A laser head turns on top of a camera aircraft. Its fixed housing has to clip on and off by hand, without tools, and bear the head. 60,000 a year.

Datum: the head's axis, y toward the tail, z = 0 at the roof panel.
- Panel: 1.2 mm thick, with slots at x = ±(10.9 to 13.0), y = 2.3 to 10.7. Room below it to z = -4.
- A floor plate, 1 mm thick, closes the housing at z = 0: half width 12.5, y = -12.1 to 14.7, round in front. At the panel's slots its edges are notched, outside x = ±10.8 from y = 1.7 to 11.3. Its pegs take side pushes.
- On it stands a motor, 10 mm across, up to z = 14.6, with ears reaching x = ±9.8 near z = 5.
- The head's neck has a 16.2 mm bore that starts at z = 11.5. A boss inside it comes down to z = 15.6.

The head weighs a few grams and turns at 180 degrees/s. Dry weather only.

A thin shell does three jobs here: housing, bearing and clip. I mould it in PC-ABS with 1.2 mm walls. It tapers from 27.6 mm wide at the panel to 20.4 mm at z = 11.4, just under the neck, and still clears the motor's ears.

A collar of 15.9 mm rises to z = 14.4 as the journal, with 0.3 mm of play in the neck. With a few grams at this speed, plastic on plastic will do. Its 13.9 mm bore lets the motor through.

The front is round and the sides behind it are straight, because a curved wall wouldn't bend as a latch. Two slits a side, 1.4 mm wide, free an 8 mm tongue that hangs from z = 9.6. Its hook passes the panel and grips 0.5 mm under the slot's outer edge. Squeezing the tongues inward releases it. With an 11 mm tongue, pressed near its lower end, that takes roughly 6 to 8 N a side. A dot and two ribs show where to press.

A slide on each side of the mould forms the hook's catch.

The part in build123d (millimetres):

```python
"""Turret base. The brief's z = 0, the top of the roof panel, is at z = 77.6 here."""

import math
from build123d import *

WALL = 1.2
DRAFT, LEAST_DRAFT = 0.7, 0.55
DECK_TOP = 77.6
CONE_BASE, CONE_TOP, CONE_Z = (13.8, -13.4, 16), (10.2, -10.2, 11.5), 89  # half width, front, back
COLLAR_D = 15.9
HOOK_HALF, HOOK_Y, HOOK_X, HOOK_BARB, SLIT = 4, 6.5, 12.9, 0.6, 1.4


def slope(angle):
    return math.tan(math.radians(angle))


def rect(x0, x1, y0, y1, r=0):
    return [(x0, y0, r), (x1, y0, r), (x1, y1, r), (x0, y1, r)]


def outline(corners, inset=0.0):
    """A closed wire through anticlockwise corners, each with its radius, moved inward by inset."""
    points, ends = [Vector(c[0], c[1]) for c in corners], []
    for k, (p, c) in enumerate(zip(points, corners)):
        a, b = (p - points[k - 1]).normalized(), (points[(k + 1) % len(points)] - p).normalized()
        turn = math.atan2(a.cross(b).Z, a.dot(b))
        p += Vector(-a.Y - b.Y, a.X + b.X) * (inset / (1 + a.dot(b)))
        r = max(c[2] - inset * math.copysign(1, turn), 0.2) if len(c) > 2 and c[2] else 0
        reach = r * math.tan(abs(turn) / 2)
        ends.append((p - a * reach, p + (b - a).normalized() * (r / math.cos(turn / 2) - r) if r else None, p + b * reach))
    edges = []
    for (start, middle, end), after in zip(ends, ends[1:] + ends[:1]):
        if middle is not None:
            edges.append(Edge.make_three_point_arc(start, middle, end))
        if (after[0] - end).length > 1e-6:
            edges.append(Edge.make_line(end, after[0]))
    return Wire(edges)


def blend(*levels, on=Plane.XY):
    """A solid with straight sides through levels (corners, height, inset)."""
    return Solid.make_loft([on.offset(z) * outline(corners, inset) for corners, z, inset in levels], ruled=True)


def stack(corners, *levels, on=Plane.XY):
    return blend(*[(corners, z, inset) for z, inset in levels], on=on)


def prism(corners, a, b, inset=0.0, on=Plane.XY):
    return Solid.extrude(on.offset(a) * Face(outline(corners, inset)), on.z_dir * (b - a))


def drafted(corners, a, b, inset=0.0, angle=DRAFT, on=Plane.XY):
    """Narrows from a toward b."""
    return stack(corners, (a, inset), (b, inset + abs(b - a) * slope(angle)), on=on)


def pin(d, a, b, at=(0, 0), angle=DRAFT, on=Plane.XY):
    """A round boss or core pin, d across at a, which narrows toward b."""
    foot = Plane(on.from_local_coords((*at, a)), on.x_dir, on.z_dir * math.copysign(1, b - a))
    if not angle:
        return Solid.make_cylinder(d / 2, abs(b - a), foot)
    return Solid.make_cone(d / 2, d / 2 - abs(b - a) * slope(angle), abs(b - a), foot)


def pair(solid):
    return [solid, solid.mirror(Plane.YZ)]


def cone_body(wall=0.0):
    plan = lambda half, front, back: [(-half, front, half - 0.1), (half, front, half - 0.1), (half, back, 3), (-half, back, 3)]
    return blend((plan(*CONE_BASE), DECK_TOP - wall, wall), (plan(*CONE_BASE), DECK_TOP + 1, wall + 0.05), (plan(*CONE_TOP), CONE_Z - wall, 0.7 * wall))


def latch_slits():
    return [s for y in (HOOK_Y - HOOK_HALF - SLIT, HOOK_Y + HOOK_HALF) for s in pair(drafted(rect(9.4, 16, y, y + SLIT), DECK_TOP - 5, CONE_Z - 1.8, angle=LEAST_DRAFT))]


def collar_bore():
    return pin(COLLAR_D - 2, CONE_Z - 3, CONE_Z + 3, angle=LEAST_DRAFT)


x, low = CONE_BASE[0], DECK_TOP - WALL
lean = (CONE_BASE[0] - CONE_TOP[0]) / (CONE_Z - DECK_TOP - 1)
with BuildPart() as base:
    add(cone_body())
    for z, half in ((80.6, 0.6), (82.8, 2.6), (85, 3.6)):  # a dot and two grip ribs on each latch pad
        out = x - (z - DECK_TOP - 1) * lean + 0.5
        add(pair(prism(rect(out - 1, out, HOOK_Y - half, HOOK_Y + half, 0.3), z - 1.8, z)))
    add(cone_body(WALL), mode=Mode.SUBTRACT)
    add(pin(COLLAR_D, CONE_Z - 0.5, CONE_Z + 3, angle=LEAST_DRAFT))  # the neck's journal
    add(collar_bore(), mode=Mode.SUBTRACT)
    hook = [(HOOK_X - WALL + 0.1, DECK_TOP + 4.5), (HOOK_X - WALL, low - 2), (HOOK_X - 0.3, low - 2), (HOOK_X + HOOK_BARB, low - 0.4), (HOOK_X + HOOK_BARB, low - 0.15),
            (HOOK_X, low - 0.15), (HOOK_X, DECK_TOP + 1.5)]
    add(pair(prism(hook, -HOOK_Y - HOOK_HALF, HOOK_HALF - HOOK_Y, on=Plane.XZ)))
    add(latch_slits(), mode=Mode.SUBTRACT)

result = base.part
```
